Decorative stones lie on a steel plate round a slot through which mist, warm air and light rise. An upstand has to keep the stones out of the slot. Two identical pieces, one turned half round, enclose it.

- Slot: 1520 x 51 mm, with square corners, in 2 mm plate. The upstand is welded to the plate's top.
- Nozzle mouths stand 10 mm above the plate inside the slot and should be hidden from the front.
- Stones are heaped about 20 mm high.
- The slot weakens the plate: along each long edge the upstand should carry 25 N of stones, spread over the length.
- Nothing may reach over the slot, except for a small radius in its corners. Keep the height under 35 mm, so that it stays low in the view.
- Warm mist, continuously.
- Quantity: 400 a year.

A closed ring would need at least three bends and a joint in one long, awkward part. An L needs one bend, and two of them make the ring: each gives one long side and one end.

I cut it from 2 mm S235 by laser, bend it to a 2 mm inner radius, and powder coat it after welding. The pair measures 1524 x 55 mm outside, so its inner faces stand flush with the slot's edges.

At 25 mm high it tops the stones by 5 mm and the nozzle mouths by 15 mm. The height also makes it a beam. With 25 N spread over 1,524 mm, the moment is 25 x 1,524 / 8 = 4,760 N·mm, and a section of 2 x 25 mm takes that at 23 MPa without help from the plate.

The model, in CadQuery:

```python
"""Mist rim. Half of the upstand that keeps stones out of the slot."""

import cadquery as cq

SHEET = 2
RIM_L = 1524
RIM_W = 55
RIM_H = 25

x, y = RIM_L / 2, RIM_W / 2

result = (
    cq.Workplane("XY")
    .polyline([
        (-x, -y),
        (x, -y),
        (x, y - SHEET),
        (x - SHEET, y - SHEET),
        (x - SHEET, -y + SHEET),
        (-x, -y + SHEET),
    ])
    .close()
    .extrude(RIM_H)
    # the bend, outside and inside
    .edges("|Z and >X and <Y")
    .fillet(2 * SHEET)
    .edges(cq.selectors.NearestToPointSelector((x - SHEET, -y + SHEET, RIM_H / 2)))
    .fillet(SHEET)
)
```
